A wrap spring brakes the lead screw of a bed actuator, and its one leg needs something to hold it. Design that holder; we use 50,000 a year.

It stands on the flat face of the motor's bracket. Zero is where the leg's axis meets this face. The leg is 1.5 mm square wire, stands square to the face and is straight from 5 to 11.5 mm off it, where it bends into the coils. One of the motor's M4 screws, with a 7 mm head, enters the face 22.8 mm from zero. On the side away from that screw, a housing rib passes 4.5 mm from the leg's axis, between 6 and 10 mm off the face.

When the brake slips dry it holds 1.4 N m about the lead screw's axis, which runs parallel to the face, 29 mm off it. The leg then pushes along the line between itself and the motor screw. All of this is enclosed and greased.

The motor's own screw can hold this part, so it becomes a flat foot with a post. The foot is 9 mm wide and 3 mm thick and has a 4.5 mm hole for the M4. The leg's force runs along the foot, through the screw's line, so it does not try to swing the anchor round, and one screw is enough.

The post is 10.5 mm high and ends 1 mm before the wire starts to bend. Its tip is 18.5 mm from the lead screw's axis, so 1.4 N m becomes 76 N there. At the post's root, 7.5 mm lower, that bends it with about 14 MPa, which is little for zinc. At 7 mm across the tip it also clears the housing rib.

The wire measures 2.12 mm over its corners and enters a 2.25 mm hole. Only the last 3 mm are that narrow. Below, the hole is 3 mm or more, which makes the core pin stiffer. Die casting forms both holes, so nothing is drilled.

The model, in build123d:

```python
"""Spring anchor."""

from math import asin, cos, degrees, pi, radians, tan
from build123d import *

RIB_DRAFT = 0.5
MODULE = 1.5
TEETH = 24
WORM_PITCH_D = 9
HELIX = degrees(asin(MODULE / WORM_PITCH_D))
WORM_LEAD = pi * MODULE / cos(radians(HELIX))
WHEEL_R = TEETH * WORM_LEAD / (2 * pi)
CENTRES = WHEEL_R + WORM_PITCH_D / 2
ANCHOR_W, ANCHOR_T, ANCHOR_H, ANCHOR_POST_D, ANCHOR_HOLE = 9, 3, 10.5, 7, 2.25


def drafted(sketch, z0, z1, angle):
    """The sketch laid at z0 and narrowing by the angle toward z1."""
    solid = Solid.extrude_taper(sketch.face(), (0, 0, abs(z1 - z0)), angle)
    return Pos(0, 0, z0) * (solid if z1 > z0 else solid.mirror(Plane.XY))


def peg(x, y, d, tip, root, angle=RIB_DRAFT):
    """An upright cone, d across at its tip and wider toward its root."""
    height = abs(root - tip)
    return Solid.make_cone(d / 2, d / 2 + height * tan(radians(angle)), height, Plane((x, y, tip), z_dir=(0, 0, root - tip)))


with BuildSketch() as foot:
    SlotCenterPoint((0, CENTRES / 2), (0, CENTRES), ANCHOR_W)
with BuildPart() as part:
    add([drafted(foot.sketch, 0, ANCHOR_T, 3), peg(0, 0, ANCHOR_POST_D, ANCHOR_H, 1, 2)])
    add([peg(0, 0, 3, ANCHOR_H - 3, 0, 2), peg(0, 0, ANCHOR_HOLE, ANCHOR_H, ANCHOR_H - 3, 2), peg(0, CENTRES, 4.5, ANCHOR_T, 0, 3)], mode=Mode.SUBTRACT)

result = part.part
```
